Under the lowest panel of a tall cabinet there is an open gap at the front. This piece closes it. Shoes will knock it and mops will wet the floor below it.

Heights are from the floor, depths from the front edges of the cabinet's sides, in mm.
- The sides' inner faces are 598 apart.
- The lowest panel's underside is at 90.
- The sides stand on glides 3 high; this piece must not touch the floor.
- Two dowels, 8 across, stand 20 out of each side at heights 30.5 and 62.5, both 10 back.
- It may not stand forward of the sides. Behind, there is free space as far as 60 back.
- The buyer fits it by hand before the second side goes on.

20,000 are needed each year.

Once the second side is on, the piece is trapped between the two, so it needs no screws or glue. Dowels alone hold it, and two at each end stop it turning when a shoe knocks it.

I make it from 16 mm melamine-faced MDF, sawn to 598 x 85 mm, with 1 mm PVC tape on both long edges. That makes 87 mm, which fills the height from 3 mm above the floor to the underside of the lowest panel. With the dowels on its mid-plane, its face sits 2 mm behind the sides' front edges, so a small error in the boards won't push it proud.

The dowel holes are 8 mm across and 21.5 mm deep, which leaves 1.5 mm beyond the dowel's end and 4 mm of board on either side. The lower edge is 3 mm above a mopped floor. Nobody sees the edge itself, but bare MDF would soak up water and swell, and that would show on the front face, so tape covers it. The upper edge gets tape too, because the dowel holes are 27.5 mm from either edge of the taped piece: the buyer can fit it either way up, and never with a bare edge to the floor. The program draws the board without its tape.

CAD program (CadQuery, mm):

```python
"""Plinth, without its edge tape. z is the height from the floor; y = 0 is the board's mid-plane, 10 mm behind the sides' front edges."""

import cadquery as cq

LEFT, RIGHT = -1, 1
WIDTH = 630
BOARD = 16
BAND = 1  # tape on both long edges, as either may be the lower one
GLIDE_H = 3
DOOR_BOTTOM = 90
INNER = WIDTH - 2 * BOARD
PLINTH_H = DOOR_BOTTOM - GLIDE_H  # with both tapes
GRID = 32
DOWEL_D = 8
DOWEL_END_DEPTH = 21.5
PLINTH_DOWEL_Z = [GLIDE_H + (PLINTH_H + k * GRID) / 2 for k in (-1, 1)]

plinth = cq.Workplane("XY", origin=(0, 0, GLIDE_H + BAND)).box(
    INNER, BOARD, PLINTH_H - 2 * BAND, centered=(True, True, False)
)
for hand in (LEFT, RIGHT):
    dowel_holes = (
        cq.Workplane("YZ", origin=(hand * INNER / 2, 0, 0))
        .pushPoints([(0, z) for z in PLINTH_DOWEL_Z])
        .circle(DOWEL_D / 2)
        .extrude(-hand * DOWEL_END_DEPTH)
    )
    plinth = plinth.cut(dowel_holes)

result = plinth
```
